A formed plastic panel, 2 mm thick, covers the front of an outdoor robot. It must stand off the steel wall behind it and be held from inside, with no screw showing. Please design the spacer that does this at four places.

The panel's inner face is flat there, in a strip 40 mm wide, and lies 10 mm in front of the wall. The panel may not be pierced. The wall is 2 mm thick with a 4.5 mm hole, through which an M4 x 8 screw comes from the robot's inside. The panel must come off again for service.

Panel and sensors weigh under 0.5 kg. At a 3 g shock that is 15 N; assume one spacer takes it all. Expect sun, rain and frost. 400 a year.

The panel can't be drilled, so the spacer has to be bonded to it and screwed from the other end. That gives it two different ends. Towards the panel it spreads to a pad of 24 mm, about 450 mm² of bond; 15 N then pulls with only 0.03 MPa. Towards the wall it is a plain 14 mm post.

A short cone, 2 mm high, joins the two, and the pad keeps a 2 mm rim. The total height is 10 mm, the distance from wall to panel.

The screw end has a hole of 5 mm for a melted-in M4 insert, so the panel can come off repeatedly without wearing a plastic thread. The hole is 8 mm deep. The screw reaches 6 mm past the wall, so its tip stays clear of the bottom, and 2 mm of material remain under the bond.

I print it in PA12 powder: at 400 a year it needs no mould.

The model, in CadQuery:

```python
"""Panel boss."""

import cadquery as cq

TUB_FRONT = -313
PANEL_FACE = -325
PANEL_WALL = 2

height = TUB_FRONT - PANEL_FACE - PANEL_WALL
boss = (
    cq.Workplane("XZ")
    .polyline([
        (0, 0),
        (14 / 2, 0),
        (14 / 2, height - 4),
        (24 / 2, height - 2),
        (24 / 2, height),
        (0, height),
    ])
    .close()
    .revolve(360, (0, 0, 0), (0, 1, 0))
    .faces("<Z")
    .workplane(origin=(0, 0, 0))
    .hole(5, 8)
)

result = boss
```
